- Holds the end of a toothed belt down in a grooved clamp on a moving carriage.
- The clamp below is 78 x 64 mm. Two raised lands, each 13.5 mm wide, flank a channel 51 mm wide and 2 mm deep.
- The belt is 50 mm wide. Its back is 2.25 mm thick, so it stands 0.25 mm above the lands.
- M6 screws pass through clamp and plate at (±32, ±16) mm from the centre.
- The belt pulls with up to 2,980 N. Eight teeth in the grooves carry this; the plate must stop them climbing out.
- It is put in through a slot 80 mm wide.
- Enclosed, some dust. Two per product, 600 a year.

The teeth take the pull, so this piece only has to stay flat across a 51 mm channel. Steel bends a third as much as aluminium of the same thickness. I laser-cut it from 4 mm S235, tumble the edges and zinc it.

- The outline repeats the clamp's 78 x 64 mm, so the plate covers all eight teeth and still passes the 80 mm slot.
- It is plain and flat. Tightened down, it seats on the lands and squeezes the belt's back by 0.25 mm, about a tenth. The lands set the squeeze, not the fitter's torque.
- Four 6.6 mm holes clear the M6 screws, which stand over the lands beside the belt.
- Corners have a 3 mm radius.

CAD program (FreeCAD, mm):

```python
"""Clamp plate."""

import FreeCAD as App
import Part
from FreeCAD import Vector


def four(a, b):
    return [(i * a, j * b) for i in (-1, 1) for j in (-1, 1)]


CLEARANCE = {3: 3.4, 4: 4.5, 5: 5.5, 6: 6.6, 8: 9.0, 10: 11.0}

WALL_X = 32
CLAMP = (78, 64)
CLAMP_SPOTS = four(WALL_X, 16)
CLAMP_PLATE = 4

size = CLAMP
thick = CLAMP_PLATE
radius = 3

piece = Part.makeBox(*size, thick, Vector(-size[0] / 2, -size[1] / 2, 0))
corners = [e for e in piece.Edges if e.BoundBox.ZLength > thick / 2]
piece = piece.makeFillet(radius, corners)

holes = [Part.makeCylinder(CLEARANCE[6] / 2, thick, Vector(x, y, 0)) for x, y in CLAMP_SPOTS]
result = piece.cut(holes)
Part.show(result)
```
